- Leads a wheel motor's two cables up through a hollow steering axis, and turns an encoder ring with the wheel.
- Datum: underside of the steered knuckle, on the steering axis, z up.
- Knuckle: 16 mm bore, widened to 20 mm up to z = 4. A reducer's face lies on it at z = 12.
- Reducer and motor shafts around the tube: bore 19, up to 1,200 rpm.
- Encoder ring: bore 15, clamped by a set screw, z = 92 to 99.
- Lip seal in the fixed cap: for a 15 mm shaft, z = 109 to 114. The tube must stand out above it.
- A plug 12 mm across has to pass through.
- Split cable bush at the top, for a 13 mm bore: it is pressed in 6 mm deep after the plug is through, and keeps the cables off the tube's edge.
- Turns through 150°, outdoors; water and grit reach both ends.
- 400 a year.

A 12 mm plug inside and a 15 mm seal outside leave about 1 mm of wall. At that thickness, with a lip rubbing on it and water at both ends, I choose stainless tube, turned against the tailstock.

The bore is 13 mm. The long part is 14.97 mm, so encoder ring and seal slide on, and it stands 2 mm clear of the spinning shafts. The foot is thicker: 16.04 mm over 6 mm of length, pressed into the 16 mm bore, so the tube turns with the knuckle without screws. Above the seat a short taper leads down to the running diameter before the reducer's face.

A 19 mm collar, 2 mm thick, stops the press at z = 4 and lies inside the widened bore, with nothing below the knuckle. The top ends at z = 118, 4 mm above the seal. Its 0.5 mm chamfer leaves the end 13.97 mm across; a lip for a 15 mm shaft wants a lead-in from about 13 mm, which would take the whole wall. So the cap goes on over a tapered fitting sleeve, or the edge can cut the lip.

The part in OpenSCAD (millimetres):

```openscad
// Cable tube. z is measured from the ground: the knuckle's underside, the brief's datum, is at z = 78.

$fn = 96;

SEAT_Z = 110;
OUTPUT_DROP = 20;
TUBE_D = 15;
TUBE_BORE = 13;
TUBE_COLLAR = 19;
TUBE_TOP = 196;
KNUCKLE_Z = 78;
TUBE_SUNK = 4;

OUTPUT_Z = SEAT_Z - OUTPUT_DROP;
TUBE_SEAT = TUBE_D + 1;

r = TUBE_D / 2 - 0.015;
bore = TUBE_BORE / 2;
seat = TUBE_SEAT / 2 + 0.02;
collar = KNUCKLE_Z + TUBE_SUNK;

// Revolves (radius, z) points about z.
module spun(profile) {
    rotate_extrude() polygon(profile);
}

spun([
    [bore, collar - 2],
    [TUBE_COLLAR / 2, collar - 2],
    [TUBE_COLLAR / 2, collar],
    [seat, collar],
    [seat, OUTPUT_Z - 2],
    [r, OUTPUT_Z],
    [r, TUBE_TOP - 0.5],
    [r - 0.5, TUBE_TOP],
    [bore, TUBE_TOP]
]);
```
